The welded head of a beading machine stands on the left end of a cabinet. This is the base by which it is held there.

x runs from the cabinet's left end, y from the head's middle.
- The head's column is a closed box, x = 42 to 282, y = ±75 mm. A gusset on each side reaches out to y = ±137 mm.
- A cover plate stands on the deck right behind x = 282.
- Four M16 bolts go down into the deck at x = 20 and 245, y = ±118 mm, with washers 30 mm across.
- The deck has two 12 mm dowel holes, at (80, -30) and (205, 30).
- The head's shaft meshes with a gearmotor on the same deck. The head must sit flat, and return to its place after removal.
- The drive pushes the head sideways with up to 5 kN (estimate), 343 mm above the deck.
- Make 60 a year.

A flange is needed outside the column, because a spanner can't reach bolts inside a closed box. The foot is a plate of 282 x 280 x 15 mm. It ends flush with the column's back, where the cover plate begins, and leaves 22 mm of steel outside each bolt's centre, enough for the washer.

The sideways push loads the bolts of one side with 5 x 343 / 236 = 7.3 kN. They stand 43 mm outside the column, so the plate bends there with 314 N m. Over the column's length, 240 x 15 mm, that is 35 MPa.

It is laser cut from S355 and welded into the head. Welding warps it, so the underside is faced and the dowel holes are reamed only in the finished, stress-relieved head.

The 17.5 mm bolt holes leave play, and the two dowels set the position. They lie inside the column's outline, about 139 mm apart on a diagonal, and are pressed in from below.

CAD program (CadQuery, mm):

```python
"""Head foot."""

import cadquery as cq

HOOD_X = 282
X_BACK = HOOD_X
HEAD_FOOT_W, HEAD_FOOT_T = 280, 15
HEAD_BOLT_X, HEAD_BOLT_Y = (20, 245), 118
HEAD_BOLTS = [(x, s * HEAD_BOLT_Y) for x in HEAD_BOLT_X for s in (-1, 1)]
HEAD_DOWEL, HEAD_DOWELS = (12, 20), [(80, -30), (205, 30)]  # inside the column
CLEAR = {3: 3.4, 4: 4.5, 5: 5.5, 6: 6.6, 8: 9, 10: 11, 12: 13.5, 16: 17.5}

result = (
    cq.Workplane("XY")
    .center(X_BACK / 2, 0)
    .rect(X_BACK, HEAD_FOOT_W)
    .extrude(HEAD_FOOT_T)
    .edges("|Z")
    .fillet(3)
    .faces(">Z")
    .workplane(origin=(0, 0, HEAD_FOOT_T))
    .pushPoints(HEAD_BOLTS)
    .hole(CLEAR[16])
    .pushPoints(HEAD_DOWELS)
    .hole(HEAD_DOWEL[0])
)
```
